The speed lever on the front of a grinder swings 64 degrees each way from upright and latches into a notched arc. This part carries both on the machine's wall.

Measure from the lever's axis at the wall: x right, z up, and distance out from the wall.
- Wall: six M6 threads behind it at x -183, -35 and 113, z -40 and 82. Nothing may stand out around the screws.
- Lever shaft: 19.96 diameter, through the wall.
- Lever hub: 42 diameter, its back 73 out.
- Lever socket: 23 diameter, sweeping at 85 out.
- Notched arc: radii 42 to 64, its back at 98 out, held by two M5 screws at x ±56, z -2.
- Hand force: 30 N at 203 from the axis. The part must also stop the lever at both ends.

Yearly need: 20.

Three things have to hold their places: a bearing for the shaft, a seat for the arc, and end stops. One sand casting in GJL-300 does all three, and iron makes a good plain bearing for a shaft that is only turned by hand.

The base is a plate of 320 x 142 mm, 6 thick, with countersunk holes so that the screws lie flush. A central boss, 44 in diameter at its root, gives the shaft a bore of 20 mm, 72.8 long, which resists the lever's sideways pull and leaves 0.2 mm behind the hub.

Around it stands a curved wall, about 21 mm thick at its root. Above 72 mm it is milled away where the lever sweeps. The two posts left carry the arc at 98 mm, and their inner faces are the stops. A full hand force meets them with 30 x 203 / 55 = 111 N, which is little for posts this thick.

The part in OpenSCAD (millimetres):

```openscad
// Speed plate. Its back lies on the wall at z = 0; here y is up, the brief's z, and z is the distance out from the wall.

$fn = 96;
eps = 0.01;

DRAFT = 1.5;  // castings' draft
POINT = tan(31);  // a drill of 118 degrees
BLEND = 5;  // fillets where the quadrant and the drum meet the plate
LEVER_SWING = 64;
QUADRANT_Y = -98;
QUADRANT_R = [42, 64];
QUADRANT_FOOT = -22;
SPEED_PLATE_X = [-195, 125];
SPEED_PLATE_Z = [-50, 92];
SPEED_PLATE_T = 6;
SPEED_PLATE_SCREWS = [for (x = [-183, -35, 113], z = [-40, 82]) [x, z]];
QUADRANT_SCREWS = [[-56, -2], [56, -2]];
DRUM_H = 72;

half = SPEED_PLATE_T / 2;  // parted in the middle of the plate
top = -QUADRANT_Y;
apex = -12 / sin(LEVER_SWING);

// A drafted wall with its fillet, as [distance outside the parting line, z], from the parting plane up to z = h.
function flank(h) =
    let (u = BLEND / cos(DRAFT) - (half + BLEND) * tan(DRAFT), n = 16)
    concat(
        [[u, half]],
        [for (i = [0:n])
            let (a = 270 - (90 - DRAFT) * i / n)
            [u + BLEND * cos(a), SPEED_PLATE_T + BLEND + BLEND * sin(a)]],
        [[-(h - half) * tan(DRAFT), h]]
    );

function reversed(points) = [for (i = [len(points) - 1:-1:0]) points[i]];

module plate() {
    r = 6;
    far = r - half * tan(DRAFT);
    hull()
        for (x = [SPEED_PLATE_X[0] + r, SPEED_PLATE_X[1] - r], y = [SPEED_PLATE_Z[0] + r, SPEED_PLATE_Z[1] - r])
            translate([x, y, 0]) {
                cylinder(h = half, r1 = far, r2 = r);
                translate([0, 0, half]) cylinder(h = half, r1 = r, r2 = far);
            }
}

module quadrant() {
    inner = QUADRANT_R[0] + 3.5;
    outer = QUADRANT_R[1] + 2.5;
    foot = QUADRANT_FOOT - 2.5;
    wall = flank(top);
    difference() {
        intersection() {
            rotate_extrude($fn = 192)
                polygon(concat(
                    [for (p = wall) [outer + p[0], p[1]]],
                    reversed([for (p = wall) [inner - p[0], p[1]]])
                ));
            rotate([90, 0, 90])
                linear_extrude(height = 200, center = true)
                    polygon(concat([for (p = wall) [foot - p[0], p[1]]], [[100, top], [100, half]]));
        }
        // the lever's socket ends on its two faces
        translate([0, apex, DRUM_H])
            linear_extrude(height = top - DRUM_H + eps)
                polygon([[0, 0], for (a = [90 - LEVER_SWING, 90 + LEVER_SWING]) 200 * [cos(a), sin(a)]]);
    }
}

module drum() {
    h = DRUM_H + 0.8;
    rotate_extrude()
        polygon(concat([[0, half]], [for (p = flank(h)) [22 + p[0], p[1]]], [[0, h]]));
}

// Clearance hole for an ISO 10642 M6 screw, down from the origin.
module sunk_hole() {
    d = 6;
    translate([0, 0, -SPEED_PLATE_T - eps]) cylinder(h = SPEED_PLATE_T + 2 * eps, d = 6.6);
    translate([0, 0, -0.62 * d]) cylinder(h = 0.62 * d, r1 = d / 2, r2 = 1.12 * d);
    translate([0, 0, -eps]) cylinder(h = 2 * eps, r = 1.12 * d);
}

// Blind M5 thread, drilled three pitches deeper, down from the origin.
module tapped(length) {
    d = 5;
    pitch = 0.8;
    drill = d - pitch;
    depth = length + 3 * pitch;
    rotate_extrude()
        polygon([
            [0, eps], [d / 2, eps], [d / 2, -length], [drill / 2, -length],
            [drill / 2, -depth], [0, -depth - drill / 2 * POINT]
        ]);
}

difference() {
    union() {
        plate();
        quadrant();
        drum();
    }
    translate([0, 0, -eps]) cylinder(h = top, d = 20);
    for (p = SPEED_PLATE_SCREWS) translate([p[0], p[1], SPEED_PLATE_T]) sunk_hole();
    for (p = QUADRANT_SCREWS) translate([p[0], p[1], top]) tapped(12);
}
```
